- The foot plate of an upright cable pipe on a robot's base. Datum: the pipe's axis, x toward the robot's shoulder.
- Pipe: 42.4 mm outside, 35.2 mm bore, welded to a reinforcement round its foot; a bundle of cables passes through. Just below the plate it is tied to a tongue, 18 mm wide and 3.04 mm thick, which is welded to the plate's underside at y = 17.6 to 20.6.
- Base: M4 threads at x = 38.5, y = ±33.5 and x = −24, y = ±52. A cable opening of 42 x 62 mm lies underneath, centred at x = 1.5. The base ends at x = −31.
- A rubber gasket, 1.25 mm thick when squeezed, lies between plate and base.
- The robot's arm sweeps over part of the plate, 8 mm above the base. The reinforcement, 2.28 mm thick and welded to this plate, must also fit in that gap, and so must the screws' heads: ISO 7380 button heads, 2.2 mm high.
- Allow 50 N sideways from the conduit, 162 mm up the pipe.
- Dusty hall, IP54; in plain sight.
- 400 a year.

Height is the tight limit. Of the 8 mm under the arm, the gasket takes 1.25 and the reinforcement 2.28. A 3.04 mm plate leaves 1.4 mm of air; the next stock sheet, 6.35 mm, would hit the arm.

Stainless 304 welds to the reinforcement and needs no paint where the weld shows. The plate is laser-cut and passivated after welding.

It is 75 mm long, 126 mm wide at the rear and 78 mm at the front, so it covers the cable opening with a land for the gasket on every side. Its hole has the pipe's own 35.2 mm bore, which leaves no step for the cables to rub on, and the pipe's wall stands on solid plate. The laser cut alone would leave the hole's rims sharp, and the lower one could chafe the cables, some of which carry 220 V. Both rims are therefore rounded to 0.5 mm, before the plate is welded. That takes no more than 0.5 mm from under the pipe's 3.6 mm wall, and from over the tongue's 3.04 mm.

The conduit's pull makes 50 x 0.162 = 8 N m. Over the 62.5 mm between the screw rows that is about 130 N a row, little for two M4 screws.

The model, in build123d:

```python
"""Riser plate."""

from typing import NamedTuple
from build123d import *

PITCH = {3: 0.5, 4: 0.7, 5: 0.8, 6: 1, 8: 1.25, 10: 1.5, 16: 2}
CLEARANCE = {3: 3.4, 4: 4.5, 5: 5.5, 6: 6.6, 10: 11}
PLATE = 3.04
BASE_H = 224
BOX_REAR = 172
RISER_X = -141
RISER_BORE = 35.2
RISER_RIM_R = 0.5  # on both rims of the hole, for the cables
RISER_PLATE_FRONT = -96
RISER_PLATE_HALVES = (39, 63)


def up(z):
    return Plane.XY.offset(z)


def pairs(xs, y):
    return [(x, side * y) for x in xs for side in (1, -1)]


class Holes(NamedTuple):
    """Like holes in a face whose normal points out of the metal. kind: drill, flat, ream or tap."""
    face: Plane
    at: list
    d: float
    depth: float
    kind: str = "drill"
    blind: bool = False

    @property
    def drilled(self):
        """Depth of the full drill: a blind thread has three more pitches under it."""
        return self.depth + (3 * PITCH[self.d] if self.kind == "tap" and self.blind else 0)

    def seats(self, height=0):
        """Places for the screws, at a height over the face."""
        return [self.face.location * Pos(x, y, height) for x, y in self.at]


RISER_PLATE_TAPS = Holes(up(BASE_H), pairs([-102.5], 33.5) + pairs([-165], 52), 4, 10, "tap", True)


def holed(sketch, *sets):
    """A flat pattern less round holes, given as (diameter, places)."""
    with BuildSketch() as flat:
        add(sketch)
        for d, places in sets:
            with Locations(*places):
                Circle(d / 2, mode=Mode.SUBTRACT)
    return flat.sketch


def riser_plate_flat():
    front, rear = RISER_PLATE_FRONT - RISER_X, -BOX_REAR + 1 - RISER_X
    narrow, wide = RISER_PLATE_HALVES
    with BuildSketch() as flat:
        Polygon((front, -narrow), (front, narrow), (rear, wide), (rear, -wide), align=None)
        fillet(flat.vertices(), 3)
    return holed(flat.sketch, (CLEARANCE[4], [(x - RISER_X, y) for x, y in RISER_PLATE_TAPS.at]))


with BuildPart() as part:
    extrude(holed(riser_plate_flat(), (RISER_BORE, [(0, 0)])), PLATE)
    fillet(part.edges().filter_by(GeomType.CIRCLE).sort_by(SortBy.RADIUS)[-2:], RISER_RIM_R)  # before welding

result = part.part
```
